- A small ledge is welded square to the face of a steel bracket on a robot's gripper: 100 mm wide, 30 mm deep, 10 mm thick. This part braces it from below, at the middle of its width.
- Below the ledge the bracket's face goes on for 40 mm.
- M10 screw heads, 16 mm across, stand on that face 36 mm to each side of the middle and 22 mm below the ledge. A key must reach them.
- Load: 1 kN on the ledge's outer edge, toward this part, from rough handling.
- It is joined to both for good.
- 800 a year.

A flat triangular rib gives the most depth where the load asks for it, at the bracket's face. There it reaches 38 mm below the ledge, just inside the 40 mm available.

The rib's inner corner is cut off by 8 mm each way. A square one would stand on any weld along the ledge's underside, so that the rib would not seat. This leaves 30 mm of its height on the face. 1 kN at 30 mm makes 30 N m, which is only 20 MPa in a section of 10 × 30 mm.

S355 plate, 10 mm like the ledge, welds without preheating and is cut by laser. At that thickness it leaves 23 mm free on each side before the screw heads, enough for a key.

The rib reaches 28 mm out under the ledge. The 2 mm that remain beyond its tip, and below its foot, are too narrow for a weld: one with a throat of 3 mm needs 4.2 mm. So it is welded along both sides only, not round its ends. Two such welds, 30 mm long on the face, bear the 30 N m at 33 MPa. Its sharp points are cut back to edges of 6 mm, at the tip and at the foot, because a thin point would burn away in welding. It is painted with the bracket.

The part in build123d (millimetres):

```python
"""Bracket rib, drawn where it stands on the gripper.

The bracket's face is at y = 375, the ledge's underside at z = 118, and the middle of its width at x = 415.
"""

from typing import NamedTuple
from build123d import *

WAYS = {"+X": (1, 0, 0), "-X": (-1, 0, 0), "+Y": (0, 1, 0), "-Y": (0, -1, 0), "+Z": (0, 0, 1), "-Z": (0, 0, -1)}
CENTRE = ((0, 0),)
HANGING = (Align.CENTER, Align.CENTER, Align.MAX)
SMALLEST_CORE = 70  # smaller bores are cast solid


class Side(NamedTuple):
    """A face that looks along an axis. Spots on it are (y, z), (x, z) or (x, y), counted from its centre."""
    way: str
    at: float
    centre: tuple = (0, 0)
    lean: float = 0  # about y

    @property
    def normal(self):
        return Vector(WAYS[self.way]).rotate(Axis.Y, self.lean)

    def point(self, spot=(0, 0)):
        xyz = [self.centre[0] + spot[0], self.centre[1] + spot[1]]
        axis = "XYZ".index(self.way[1])
        xyz[axis:axis] = [self.at]
        return Vector(xyz).rotate(Axis.Y, self.lean)

    def plane(self, spot=(0, 0)):
        across = Vector(0, 1, 0) if self.way[1] == "X" else Vector(1, 0, 0).rotate(Axis.Y, self.lean)
        return Plane(self.point(spot), across, self.normal)

    def place(self, spot=(0, 0)):
        return self.plane(spot).location

    def out(self, by):
        return self._replace(at=self.at + by * (1 if self.way[0] == "+" else -1))

    def back(self, by=0):
        """The face on the other side of a wall of that thickness."""
        return self.out(-by)._replace(way=("-" if self.way[0] == "+" else "+") + self.way[1])

    def about(self, *centre):
        return self._replace(centre=centre)


class Bore(NamedTuple):
    """A milled seat. free: what is already hollow in its floor; lead: its lead-in chamfer; ground: a fit too large for the boring head."""
    side: Side
    d: float
    depth: float
    free: float = 0
    lead: float = 1
    through: bool = False
    ground: bool = False


def outline(side, corners, smooth=False):
    """A sketch on a side: a closed spline, or a polygon whose corners may carry a radius."""
    plane = side.plane()
    points = [plane.to_local_coords(side.point(c)) for c in corners]
    points = [Vector(p.X, p.Y) for p in points]
    with BuildSketch(plane) as sketch:
        with BuildLine():
            if smooth:
                add(Edge.make_spline(points, periodic=True, parameters=list(range(len(points) + 1))))
            else:
                Polyline(points, close=True)
        make_face()
        for point, corner in zip(points, corners):
            if len(corner) > 2:
                fillet(sketch.vertices().sort_by_distance(point)[0], corner[2])
    return sketch.sketch.face()


def slab(side, corners, depth, mode=Mode.ADD, smooth=False):
    extrude(outline(side, corners, smooth), depth, dir=-side.normal, mode=mode)


def boss(side, d, depth, spots=CENTRE, mode=Mode.ADD, foot=None):
    """Round bosses from a side inward; foot: their diameter at that depth."""
    with Locations(*[side.place(spot) for spot in spots]):
        if foot is None:
            Cylinder(d / 2, depth, align=HANGING, mode=mode)
        else:
            Cone(foot / 2, d / 2, depth, align=HANGING, mode=mode)


def sink(side, d, depth, spots=CENTRE, foot=None):
    boss(side, d, depth, spots, Mode.SUBTRACT, foot)


def spin(corners, side=Side("+Z", 0), mode=Mode.ADD):
    """Revolves corners (radius, height above the side) about the side's normal."""
    plane = side.plane()
    revolve(side.place() * outline(Side("-Y", 0), corners), Axis(plane.origin, plane.z_dir), mode=mode)


def machine(features, stock=0):
    """Cuts seats and holes; with stock, only cores the large seats, as they are cast."""
    for f in features:
        if isinstance(f, Bore) and stock:
            if f.d >= SMALLEST_CORE and f.depth + stock > 0:
                sink(f.side.out(stock), f.d - 2 * stock, f.depth + 2 * stock * f.through)
        elif isinstance(f, Bore):
            mouth = [(f.d / 2, -f.lead), (f.d / 2 + f.lead, 0)] if f.lead else [(f.d / 2, 0)]
            spin([(0, 0), (0, -f.depth), (f.d / 2, -f.depth), *mouth], f.side, Mode.SUBTRACT)
        elif not stock:
            depth = f.depth + f.through
            corners = [(0, -depth), (f.d / 2, -depth), (f.d / 2, 0)]
            if f.tap and not f.through:
                core = (f.d - f.pitch) / 2
                corners[1:2] = [(core, -depth), (core, -f.tap), (f.d / 2, -f.tap)]
            corners += [(f.head[0] / 2, 0), (f.head[0] / 2, f.head[1]), (0, f.head[1])] if f.head else [(0, 0)]
            hole = Solid.revolve(outline(Side("-Y", 0), corners), 360, Axis.Z)
            add([f.side.place(spot) * hole for spot in f.spots], mode=Mode.SUBTRACT)


GRIP_HALF = 360
GRIP_PLATE_T = 10
FOOT_CLEVIS = 46
CYLINDER_PIVOT = (415, GRIP_HALF - FOOT_CLEVIS)
BRACKET_T = 15
BRACKET_FACE = Side("+Y", GRIP_HALF + BRACKET_T, (CYLINDER_PIVOT[0], 0))
BRACKET_LEDGE = Side("+Z", 128, (CYLINDER_PIVOT[0], BRACKET_FACE.at))
BRACKET_RIB, BRACKET_RIB_PLAN = Side("+X", CYLINDER_PIVOT[0] + GRIP_PLATE_T / 2, (BRACKET_FACE.at, BRACKET_LEDGE.at - GRIP_PLATE_T)), ((0, -8), (8, 0), (28, 0), (28, -6), (6, -38), (0, -38))  # its inner corner is cut off to clear the ledge's weld
side = BRACKET_RIB
corners = BRACKET_RIB_PLAN
thickness = GRIP_PLATE_T
cuts = ()

with BuildPart() as piece:
    slab(side, corners, thickness)
    machine(cuts)

result = piece.part
```
